- Job: passes torque from a small pinion to the shaft that moves a gripper's jaws.
- Datum: the upper face of the ball bearing below, which is flush with the fixed housing around it. Its inner ring is 11.5 mm outside.
- Shaft: 6.98 mm, from 0 to 10 mm, with a 2 × 2 × 8 mm key standing 0.8 mm proud. The shaft is already in its bearing when the wheel goes on.
- Driving pinion: 17 teeth, module 0.8, 20°, 26.8 mm away, teeth from 0.5 to 7.5 mm.
- Above 7.5 mm another wheel turns; stay within 11 mm of the axis there.
- Peak torque 4.4 N m, both ways, about 170 rpm, in a thin film of grease.
- Forty are needed a year.

A centre distance of 26.8 mm with 17 teeth leaves 50 teeth for this wheel. The peak tooth force is 4.4 / 0.020 = 220 N. On a 6 mm face that is about 115 MPa at the root, so a plain disc is enough.

The teeth run from 1 to 7 mm. A collar 1 mm high and 11.4 mm across rests on the bearing's inner ring and lifts the teeth clear of the fixed housing. They end 0.5 mm below the wheel that turns overhead. The hub goes on to 10 mm at only 14 mm diameter, inside the free space, and gives the key its full length.

At peak the key carries about 1,270 N on 6 × 0.8 mm, or 265 MPa. The bore is 7 mm, a slip fit for retaining compound, because pressing here would load the bearing below.

The blank is 16MnCr5, turned, hobbed and broached, then hardened and ground.

The part in CadQuery (millimetres):

```python
"""Output wheel."""

import math
import cadquery as cq

LEAD = 0.3  # lead-in chamfer at the lower end of the bore
PRESSURE_ANGLE, BACKLASH = 20, 0.06
OUTPUT_WHEEL = (0.8, 50, 0)
OUTPUT_HUB = (7, 1, 6, 3)
HUB_D, HUB_R, BOSS_D = 14, 0.5, 11.4
KEY_W = 2
KEY_HUB = 1


def tip_diameter(gear):
    return gear[0] * (gear[1] + 2 + 2 * gear[2])


def gear_outline(gear, z):
    """Involute teeth, one of them on +X."""
    module, teeth, shift = gear
    alpha, pitch_r = math.radians(PRESSURE_ANGLE), module * teeth / 2
    base, tip = pitch_r * math.cos(alpha), tip_diameter(gear) / 2
    root = tip - 2.25 * module
    involute = lambda a: math.tan(a) - a
    at_base = (module * (math.pi / 2 + 2 * shift * math.tan(alpha)) - BACKLASH) / (2 * pitch_r) + involute(alpha)
    half = lambda r: at_base - involute(math.acos(base / r))
    point = lambda r, a: (r * math.cos(a), r * math.sin(a))
    step = math.tau / teeth
    middle = (2 * root + tip) / 3
    outline = cq.Workplane("XY", origin=(0, 0, z)).moveTo(*point(root, -half(root)))
    for a in (k * step for k in range(teeth)):
        outline = (
            outline
            .threePointArc(point(middle, a - half(middle)), point(tip, a - half(tip)))
            .threePointArc(point(tip, a), point(tip, a + half(tip)))
            .threePointArc(point(middle, a + half(middle)), point(root, a + half(root)))
            .threePointArc(point(root, a + step / 2), point(root, a + step - half(root)))
        )
    return outline.close()


gear = OUTPUT_WHEEL
hub = OUTPUT_HUB

hole, below, width, above = hub
length = below + width + above
face = below + width
reach = HUB_D / 2 + HUB_R

# toothed disc with the hub on top
wheel = gear_outline(gear, below).extrude(width)
wheel = wheel.union(cq.Workplane("XY", origin=(0, 0, face)).circle(HUB_D / 2).extrude(above))
wheel = wheel.edges(
    cq.selectors.BoxSelector((-reach, -reach, face - HUB_R), (reach, reach, face + HUB_R), boundingbox=True)
).fillet(HUB_R)

# boss underneath
wheel = wheel.union(cq.Workplane("XY").circle(BOSS_D / 2).extrude(below))

# bore with its lead-in, and the keyway
wheel = wheel.cut(cq.Workplane("XY").circle(hole / 2).extrude(length))
wheel = wheel.faces("<Z").edges(cq.selectors.RadiusNthSelector(0)).chamfer(LEAD)
keyway = cq.Workplane("XY").box(hole / 2 + KEY_HUB, KEY_W, length, centered=(False, True, False))

result = wheel.cut(keyway)
```
